The panel closes the front of a plug-in power module, fixes it to a subrack and passes a 90 N pull, 4 mm above the handle's screws, from the handle to the body. Seen from the front, with sizes from the body's left face and mid-height, it meets: body screws (2.9 mm) at 2.8 and 63.7 mm across, 52.7 mm up and down; M2.5 rack threads at 20.4 and 66.2 mm across, 61.25 mm up and down; handle screws (2.9 mm) at 14.9 and 55.9 mm, 40.5 mm down; two 3 mm lamps at 16.5 mm, 33 and 39 mm up; and a trimmer at 20.2 mm, 45.5 mm up. Screw heads on the body's right side reach 69.3 mm. Panels repeat every 71.12 mm and the front is 133.35 mm high. It must be earthed through its screws. Yearly need: 2,000.

A flat plate does all of this, so I laser-cut it from 1.9 mm 5052-H32; 2,000 a year does not call for a press tool. It is 70.8 × 132.5 mm, which leaves 0.3 mm to the next panel. The left edge is flush with the body, and the whole overhang is on the right, where it covers the side screw heads.

In a 90 N pull the upper body screws hold about 14 N at 93 mm from the handle screws. That bends the plate with 1.3 N·m, about 34 MPa across the section through the handle holes, far below yield.

The rack holes are 3.5 mm for M2.5 screws, which alone would let the panel shift 0.5 mm; the space in the rack leaves it 0.3 mm sideways and 0.4 mm up or down to suit the guides and connector. Body and handle holes are 3.4 mm, lamp and trimmer holes 4 mm. A 32 × 5 mm slot lies level with the lower rack holes. Trivalent passivation keeps the surface conductive under toothed washers.

CAD program (CadQuery, mm):

```python
"""Front panel.

Seen from the front, x runs from the body's right face to the left, and y up from mid-height.
z = 0 is the front face; +Z points into the body.
"""

import cadquery as cq

WIDTH = 66.5
HEIGHT = 111
PORT_IN = 2.8
PORT_Z = HEIGHT / 2 - PORT_IN
PORTS = [(y, z) for y in (PORT_IN, WIDTH - PORT_IN) for z in (-PORT_Z, PORT_Z)]
M3_CLEAR = 3.4
PLATE_T, PLATE_R = 1.9, 1.5
HP, PANEL_W, PANEL_H = 5.08, 70.8, 132.5
PANEL_Y = WIDTH - PANEL_W / 2
RACK_D, RACK_Y, RACK_SPAN, RACK_PITCH = 3.5, 23.2, 9 * HP, 122.5  # holes: size, middle, columns and rows apart
SLOT_L, SLOT_W, SLOT_Y = 32, 5, 24.5
LED_Z, LED_H, LED_HOLE = (33, 39), 5, 4  # output-good and current-limit lamps
TRIM_Z, TRIM_H, TRIM_HOLE = 45.5, 8.7, 4  # voltage trimmer
HANDLE_W = 48
HANDLE_Z = -40.5
HANDLE_LEG = 7
HANDLE_PITCH = HANDLE_W - HANDLE_LEG
HANDLE_SCREWS = [(PANEL_Y + side * HANDLE_PITCH / 2, HANDLE_Z) for side in (-1, 1)]
BOARD_Y = 55

panel = (
    cq.Workplane("XY")
    .center(PANEL_Y, 0)
    .rect(PANEL_W, PANEL_H)
    .extrude(PLATE_T)
    .edges("|Z")
    .fillet(PLATE_R)
)
panel = (
    panel.faces(">Z")
    .workplane(origin=(RACK_Y, 0, 0))
    .rarray(RACK_SPAN, RACK_PITCH, 2, 2)
    .hole(RACK_D)
)
panel = (
    panel.faces(">Z")
    .workplane(origin=(SLOT_Y, -RACK_PITCH / 2, 0))
    .slot2D(SLOT_L, SLOT_W)
    .cutThruAll()
)
panel = (
    panel.faces(">Z")
    .workplane(origin=(0, 0, 0))
    .pushPoints(PORTS + HANDLE_SCREWS)
    .hole(M3_CLEAR)
    .pushPoints([(BOARD_Y - LED_H, z) for z in LED_Z])
    .hole(LED_HOLE)
    .pushPoints([(BOARD_Y - TRIM_H, TRIM_Z)])
    .hole(TRIM_HOLE)
)

result = panel
```
